The right-hand cheek of a robot's turret carries one end of the shoulder shaft and the gear block that turns it. From the shoulder axis, x forward and z up, in mm: a 40 x 68 x 15 roller bearing and, toward the arm, a 50 x 62 x 5 seal sit on the axis; the turret flange is at z -139, with M10 screws at x -33, -5 and 33; the gear block, outside, has M8 screws at (-18.9, -70.6), (72.8, -6.4), (18.9, -124.7), (110.7, -60.4) and 6 mm dowels at (48.4, -104.0), (81.2, -81.1); a drive box has three M5 screws on an 84 circle from 12°; a rear cover at x -49 has M6 screws at z -97 and -75; a 20 mm cable hole is at (58, -122). Peak loads are 20 kN on the bearing and 900 N m from the block, either way; 20 a year, outdoors.

Bearing and seal sit one behind the other, 15 + 5 mm, and that sets the plate at 20 mm. The 68 mm seat is bored from the outside and the 62 mm seal bore runs on through, so a shoulder between them stops the bearing. 20 kN on 68 x 15 mm is 20 MPa.

I mill it from 6061-T6 plate, so that the seat, dowel holes and foot are cut from one zero. The worm's mesh depends on the distance from seat to dowels.

The foot is 124 mm wide. At 900 N m the worse case tilts it about its rear edge; the foremost M10 screw then takes 8.3 kN, and its thread is 23 mm deep. Above the foot the plate grows forward into a nose, because one of the block's screws and one dowel lie beyond the foot's front edge, and a second screw lies right at it. Round the bearing 15 mm of metal remain at the top.

The M8 and M5 holes are tapped right through.

The part in CadQuery (millimetres):

```python
"""Near cheek, the right-hand one. The origin is on the shoulder axis, in the face toward the arm: x forward, y up (z in the text above), z outward."""

import cadquery as cq

COARSE = {3: 0.5, 4: 0.7, 5: 0.8, 6: 1, 8: 1.25, 10: 1.5, 12: 1.75}
LOW_DECK = 310
BIG_WORM = (4, 30, 80, 5.7, 32, 26)
BLOCK_DOWELS = [(-20, 33), (20, 33)]
TURRET_X = -250
TURRET_PLATE = (312, 406, 10)
RING_Z = LOW_DECK + TURRET_PLATE[2]
FLANGE_Z = RING_Z + 26
SHOULDER = (-263, 485)
CHEEK_T = 20
CHEEK_FOOT = 62
CHEEK_SCREWS, BACK_SCREWS, CABLE_PORT = (-46, -18, 20), (42, 64), (58, -122)
BOX_TILT = 12
CASE_TILT = 23


def outline(points, thickness):
    """A polygonal plate; a third number on a corner is its radius."""
    plate = cq.Workplane("XY").polyline([p[:2] for p in points]).close().extrude(thickness)
    for x, y, r in (p for p in points if len(p) > 2):
        plate = plate.edges(cq.selectors.NearestToPointSelector((x, y, thickness / 2))).fillet(r)
    return plate


def tap(body, face, points, m, depth):
    """Blind tapped holes, drilled three pitches deeper."""
    body = body.copyWorkplane(face).pushPoints(points).hole(m, depth)
    return (
        body.copyWorkplane(face)
        .pushPoints(points)
        .hole(round(m - COARSE[m] + 0.01, 1), depth + 3 * COARSE[m])
    )


middle, foot = TURRET_X - SHOULDER[0], FLANGE_Z - SHOULDER[1]
head = [(75, -101, 10), (129, -64, 10), (44, 49, 45), (-49, 49, 45)]

outer = cq.Workplane("XY", origin=(0, 0, CHEEK_T))
block = outer.transformed(rotate=(0, 0, BOX_TILT + CASE_TILT + 180)).center(0, BIG_WORM[2])
under = cq.Workplane("XZ", origin=(middle, foot, CHEEK_T / 2))
back = cq.Workplane("ZY", origin=(middle - CHEEK_FOOT, foot, CHEEK_T / 2))

piece = outline([(middle - CHEEK_FOOT, foot), (middle + CHEEK_FOOT, foot), *head], CHEEK_T)

# the bearing goes in from the outer face
piece = piece.copyWorkplane(outer).pushPoints([(0, 0)]).cboreHole(62, 68, 15)
piece = tap(piece, under, [(x, 0) for x in CHEEK_SCREWS], 10, 23)
piece = tap(piece, back, [(0, z) for z in BACK_SCREWS], 6, 14)

piece = piece.copyWorkplane(block).rarray(2 * 56, 2 * 33, 2, 2).hole(8)
piece = piece.copyWorkplane(block).pushPoints(BLOCK_DOWELS).hole(6)
piece = piece.copyWorkplane(outer).polarArray(84 / 2, BOX_TILT, 360, 3).hole(5)
piece = piece.copyWorkplane(outer).pushPoints([CABLE_PORT]).hole(20)

result = piece
```
